- Propeller for a racing quadcopter; this one turns clockwise seen from above.
- Must give 10 N of static thrust at about 24,000 rpm, from a motor with 0.12 N m at its peak.
- Diameter 127 mm at most; the next propeller's axis is 130 mm away.
- Datum: the motor's seat, a flat boss 12.5 mm across. A 5 mm shaft rises 20.5 mm above it, threaded M5 from 4.5 mm up.
- A flanged nut, 9.2 mm high with an 11.2 mm flange, clamps the hub on the seat. Friction alone carries the torque.
- It strikes gates and grass daily, and is replaced often: 3,000 a year for new craft.

A propeller that hits gates should bend before it shatters, so I mould it in polycarbonate. At 126 mm it stays 4 mm clear of an equal neighbour.

Three blades share the thrust. Their angle falls from 36° near the hub to 15° at the tip, which is about 100 mm of travel per turn over the outer half (2π × 46.5 × tan 19°). A steeper pitch would ask for more torque than the motor has. Thickness falls from 2.1 mm to 1.2 mm, and the edges keep a 0.6 mm land so that the mould fills. Tips run at 158 m/s; an even blade would see ρv²/2 = 15 MPa at its root from spin alone. Bending comes on top, and fatigue is to be tested.

The hub is 13.5 mm across and 10 mm high, so the nut sits fully on the thread. Six blind cores from below keep its walls thin and limit sinking. The bore is 5.1 mm at the top and opens downward with 0.6° of draft.

CAD program (CadQuery, mm):

```python
"""Propeller CW."""

from math import cos, radians, tan
import cadquery as cq

PROP_D, BLADES, HUB_D, HUB_H, HUB_BORE = 126, 3, 13.5, 10, 5.1
BLADE_Z, EDGE_LAND, TIP_R, ROOT_R, HUB_EDGE_R = 4.7, 0.6, 5, 1.2, 0.4
BLADE = [  # radius, leading edge, trailing edge, blade angle, thickness; flattened to the 4 inch pitch that the motor can turn
    (4, 4.4, 4.4, 40, 2.4), (12.5, 6.1, 6.2, 36, 2.1), (21, 7.1, 6.5, 31, 1.9), (29.5, 7.8, 6.3, 27, 1.7),
    (38, 8, 5.7, 23, 1.6), (46.5, 7, 4.8, 19, 1.4), (55, 5.3, 3.6, 17, 1.3), (63.5, 3, 2.1, 15, 1.2)]
HUB_CORE_D, HUB_CORE_R, HUB_CORE_H, HUB_DRAFT = 1.8, 4.7, 8.5, 0.6  # coring under the hub


def blade():
    """One blade along +x with a flat-bottomed aerofoil; its leading edge is toward +y."""
    sections = []
    for radius, lead, trail, angle, thickness in BLADE:
        slope = tan(radians(angle))
        crest = lead - 0.4 * (lead + trail)
        nose, tail = cq.Vector(lead, BLADE_Z + lead * slope), cq.Vector(-trail, BLADE_Z - trail * slope)
        land = cq.Vector(0, EDGE_LAND / 2)
        top = cq.Vector(crest, BLADE_Z + crest * slope + thickness / cos(radians(angle))) - land
        sections.append(
            cq.Workplane("YZ", origin=(radius, 0, 0))
            .polyline([tail + land, tail - land, nose - land, nose + land])
            .spline([top, tail + land], includeCurrent=True)
            .close()
            .val()
        )

    # bull nose
    tip = cq.Workplane(origin=(PROP_D / 2 - TIP_R, 0.4, 0))
    nose_cut = tip.box(2 * TIP_R, 4 * TIP_R, HUB_H, centered=(False, True, False)).cut(
        tip.circle(TIP_R).extrude(HUB_H)
    )

    # both faces blend into the hub
    core = cq.Workplane().cylinder(3 * HUB_H, HUB_D / 2 - 0.2).rotate((0, 0, 0), (0, 0, 1), 180)
    root = cq.selectors.BoxSelector((0.1, -HUB_D / 2, 0), (HUB_D / 2, HUB_D / 2, 1.2 * HUB_H))
    keep = cq.Workplane(origin=(HUB_BORE / 2 + 1, 0, 0)).box(
        PROP_D, 2 * HUB_D, HUB_H - 1.2 * HUB_EDGE_R, centered=(False, True, False)
    )
    return (
        cq.Workplane(obj=cq.Solid.makeLoft(sections))
        .cut(nose_cut)
        .union(core)
        .edges(root)
        .sort(lambda e: e.Length())[-2:]
        .fillet(ROOT_R)
        .intersect(keep)
    )


def make_propeller_ccw():
    draft = tan(radians(HUB_DRAFT))
    propeller = (
        cq.Workplane("XZ")
        .polyline([
            (0, 0), (HUB_D / 2 - BLADE_Z * draft, 0), (HUB_D / 2, BLADE_Z),
            (HUB_D / 2 - (HUB_H - BLADE_Z) * draft, HUB_H), (0, HUB_H)])
        .close()
        .revolve(360, (0, 0, 0), (0, 1, 0))
        .edges(">Z")
        .fillet(HUB_EDGE_R)
    )
    one_blade = blade()
    for i in range(BLADES):
        propeller = propeller.union(one_blade.rotate((0, 0, 0), (0, 0, 1), i * 360 / BLADES))

    bore = cq.Solid.makeCone(HUB_BORE / 2 + HUB_H * draft, HUB_BORE / 2, HUB_H)
    core = cq.Solid.makeCone(HUB_CORE_D / 2, HUB_CORE_D / 2 - HUB_CORE_H * draft, HUB_CORE_H)
    cores = (
        cq.Workplane()
        .polarArray(HUB_CORE_R, 90 / BLADES, 360, 2 * BLADES)
        .eachpoint(lambda loc: core.moved(loc))
    )
    return propeller.cut(cq.Workplane(obj=bore)).cut(cores)


result = make_propeller_ccw().mirror("XZ")
```
